- Cools eight parts on a router's circuit board. One type should fit all of them.
- Six are chips 27 × 27 and 2.5 high, giving off up to 15 W. Two are converters 27 × 27 and 6 high, at 9 W.
- A second board lies 25 mm above the first, facing it.
- Free area round each part: 45 × 45 mm, centred on it.
- Air flows parallel to the boards, always in the same direction, at about 1.9 m/s and up to 55 °C. No chip case may pass 105 °C.
- The boards have no holes to spare near these parts.
- 32,000 a year.

The tallest part sets the height: 25 - 6 = 19 mm, so an 18 mm sink leaves 1 mm to the upper board. On the chips it leaves 4.5, which I accept for the sake of one type.

The air has one direction, so straight fins are right, and extruded aluminium 6063 sawn to length is the cheapest way to them. The sink is 40 × 40 with a 2.5 base, which spreads heat from the 27 mm part. Fourteen fins, 1 thick at a pitch of 3, stand 15.5 above the base. That is under eight times their gap and easy to extrude.

They give about 0.018 m² of surface. At some 50 W/m²K in 2 mm gaps, 15 W needs 17 K, and the air warms on its way through. I expect 30 to 35 K in all, against 50 allowed, to be measured in the card.

At 34 g the sink can be bonded to its part, so it has no holes.

CAD program (CadQuery, mm):

```python
"""Medium heat sink."""

import cadquery as cq

FIN_T = 1
FIN_PITCH = 3
MEDIUM_SINK = dict(length=40, width=40, base=2.5, height=18, fins=12)


def heat_sink(length, width, base, height, fins):
    sink = cq.Workplane("XY").box(length, width, base, centered=(True, True, False))
    for pitch, count in ((FIN_PITCH, fins), (width - FIN_T, 2)):
        sink = sink.union(
            cq.Workplane("XY")
            .rarray(1, pitch, 1, count)
            .rect(length, FIN_T)
            .extrude(height)
        )
    return sink


result = heat_sink(**MEDIUM_SINK)
```
